Pairs of these cups hold romaine heads, 100 to 180 mm across and up to 1 kg, with 8 to 15 N, in wet field trials that need twelve a year. Each turns on a level 4.76 mm pin between brackets whose inner faces are 49 mm apart; from that pin, the arm's upper plate, 3 mm thick, has its top 11 mm up and its near edge 10.8 mm behind, with a screw head 9.2 mm wide and 2.6 mm high on it, 20.3 mm behind. At rest the cup leans back 20° on the arm, drawn by two soft springs from a second pin 40.6 mm behind, 11 mm to each side of the middle, and a head may tip it forward by 30°, where it must stop.

A head is round and tapers to its stem, so the cup is a flared shell between two arcs: about 92 mm wide at the foot and 160 mm at the rim, with its rim, foot and corners rounded to spare the leaves. Its wall is 13 mm thick.

One 48 mm barrel carries the hinge, with 0.5 mm of play at each bracket. The back is cut to lie on the arm's plate at 20° of lean, with a pocket for the screw head. A 24 mm wide heel reaches under the plate and meets it after 30° of tipping. Each spring hooks over a 4 mm bar between two ears.

Twelve such shapes do not pay for a mould, and powder printing in PA12 builds the undercuts without supports. The 5 mm hinge bore is drilled afterwards, so that it is true.

The part in FreeCAD (millimetres):

```python
"""Cup. The hinge pin lies along x, and the rim is level. On the arm the cup leans back by CUP_LEAN."""

import math
import FreeCAD as App
import Part
from FreeCAD import Vector

NO10 = "10-32 UNF"
BUTTON_HEADS = {NO10: (9.2, 2.6, 3.2)}  # across, high, key
PLATE_T = 3
ARM_W = 19
ARM_GAP = 16
BRACKET_PITCH = 52
PIN_V = 20.3
CUP_FOOT, CUP_RIM = (-27, 19.5, 65, 43), (57, -27, 95, 56)
CUP_WALL, CUP_CORNER_R, CUP_EDGE_R, CUP_LEAN = 14.7, 6, 4, 20
CUP_SWING, CUP_LUG_R, CUP_PLAY, HEEL_W, HEEL_L, HEEL_T = 30, 6.5, 0.5, 24, 13.5, 6
CUP_BORE, CUP_RELIEF_D, CUP_CLEAR = 5, 20, 1
CUP_SPRING_X, CUP_EYE = 11, (-39.5, 26)
EYE_BAR_D, EYE_GAP, EYE_EAR_T, EYE_EAR_R, EYE_ROOT, EYE_ANGLE = 4, 8, 3, 4, 10, 30
X = Vector(1, 0, 0)


def polar(radius, angle):
    return radius * math.cos(math.radians(angle)), radius * math.sin(math.radians(angle))


def cup_section(z, y, radius, half_angle):
    """An arched wall with rounded corners, its angles measured from -y."""
    centre = Vector(0, y + radius, z)
    outer, inner = radius + CUP_WALL / 2, radius - CUP_WALL / 2
    # the corner arcs' centres, and where the arcs meet the straight ends
    far, near = outer - CUP_CORNER_R, inner + CUP_CORNER_R
    far_angle = half_angle - math.degrees(math.asin(CUP_CORNER_R / far))
    near_angle = half_angle - math.degrees(math.asin(CUP_CORNER_R / near))
    far_end = math.sqrt(far**2 - CUP_CORNER_R**2)
    near_end = math.sqrt(near**2 - CUP_CORNER_R**2)

    def at(r, angle):
        return centre + Vector(*polar(r, angle - 90), 0)

    def outer_mid(side):
        turn = side * (far_angle + half_angle + 90) / 2
        return at(far, side * far_angle) + Vector(*polar(CUP_CORNER_R, turn - 90), 0)

    def inner_mid(side):
        turn = side * (near_angle + half_angle + 270) / 2
        return at(near, side * near_angle) + Vector(*polar(CUP_CORNER_R, turn - 90), 0)

    curves = [
        Part.Arc(at(outer, -far_angle), at(outer, 0), at(outer, far_angle)),
        Part.Arc(at(outer, far_angle), outer_mid(1), at(far_end, half_angle)),
        Part.LineSegment(at(far_end, half_angle), at(near_end, half_angle)),
        Part.Arc(at(near_end, half_angle), inner_mid(1), at(inner, near_angle)),
        Part.Arc(at(inner, near_angle), at(inner, 0), at(inner, -near_angle)),
        Part.Arc(at(inner, -near_angle), inner_mid(-1), at(near_end, -half_angle)),
        Part.LineSegment(at(near_end, -half_angle), at(far_end, -half_angle)),
        Part.Arc(at(far_end, -half_angle), outer_mid(-1), at(outer, -far_angle)),
    ]
    return Part.Wire([c.toShape() for c in curves])


def slot(x, length, start, end, radius):
    """A round-ended bar's profile in the yz plane, extruded along x."""
    a, b = Vector(x, *start), Vector(x, *end)
    along = (b - a).normalize() * radius
    across = X.cross(along)
    curves = [
        Part.LineSegment(a - across, b - across),
        Part.Arc(b - across, b + along, b + across),
        Part.LineSegment(b + across, a + across),
        Part.Arc(a + across, a - along, a - across),
    ]
    return Part.Face(Part.Wire([c.toShape() for c in curves])).extrude(X * length)


def rod(x, length, y, z, radius):
    return Part.makeCylinder(radius, length, Vector(x, y, z), X)


lug_half, plate_edge, plate_top = (BRACKET_PITCH - PLATE_T) / 2 - CUP_PLAY, ARM_W / 2 - PIN_V, ARM_GAP / 2 + PLATE_T

cup = Part.makeLoft([cup_section(*CUP_FOOT), cup_section(*CUP_RIM)], True, True)
level_edges = [e for e in cup.Edges if abs(e.Vertexes[0].Z - e.Vertexes[-1].Z) < 0.001]
# each loop's fillet starts on its blunt side: inside at the rim, outside at the foot
inner_rim = Part.Vertex(Vector(0, CUP_RIM[1] + CUP_WALL / 2, CUP_RIM[0]))
level_edges.sort(key=lambda e: e.distToShape(inner_rim)[0])
cup = cup.makeFillet(CUP_EDGE_R, level_edges)

# lean the cup so that the arm lies along y
cup = cup.rotated(Vector(), X, CUP_LEAN)

# room for the brackets and the pin's ends
cuts = [slot(x, BRACKET_PITCH, (-PIN_V, 0), (0, 0), CUP_RELIEF_D / 2) for x in (lug_half, -lug_half - BRACKET_PITCH)]
# the seat that lies on the arm
cuts.append(Part.makeBox(2 * BRACKET_PITCH, ARM_W, plate_top,
                         Vector(-BRACKET_PITCH, plate_edge + CUP_CLEAR - ARM_W, 0)))
# room for the arm screw's head
head_room = 2 * BUTTON_HEADS[NO10][1] + CUP_CLEAR
cuts.append(Part.makeCylinder(BUTTON_HEADS[NO10][0] / 2 + CUP_CLEAR, head_room,
                              Vector(0, -PIN_V, plate_top - head_room / 2)))
cup = cup.cut(cuts)

lug = rod(-lug_half, 2 * lug_half, 0, 0, CUP_LUG_R)
# the heel that meets the upper link plate from below
heel = Part.makeBox(HEEL_W, HEEL_L, HEEL_T, Vector(-HEEL_W / 2, -HEEL_L, ARM_GAP / 2 - HEEL_T))
heel = heel.rotated(Vector(), X, CUP_SWING)
# the heel's root
root_l = -plate_edge - CUP_CLEAR
root = Part.makeBox(HEEL_W, root_l, plate_top, Vector(-HEEL_W / 2, -root_l, 0))
added = [lug, heel, root]

root_y, root_z = polar(EYE_ROOT, EYE_ANGLE)
ear_root = (CUP_EYE[0] + root_y, CUP_EYE[1] + root_z)
for x in (-CUP_SPRING_X, CUP_SPRING_X):  # each spring hooks over a bar between two ears
    for ear_x in (x + EYE_GAP / 2, x - EYE_GAP / 2 - EYE_EAR_T):
        added.append(slot(ear_x, EYE_EAR_T, CUP_EYE, ear_root, EYE_EAR_R))
    added.append(rod(x - EYE_GAP / 2, EYE_GAP, *CUP_EYE, EYE_BAR_D / 2))
cup = cup.fuse(added).removeSplitter()

cup = cup.cut(rod(-BRACKET_PITCH, 2 * BRACKET_PITCH, 0, 0, CUP_BORE / 2))

# bring the rim back to level
result = cup.rotated(Vector(), X, -CUP_LEAN)
Part.show(result)
```
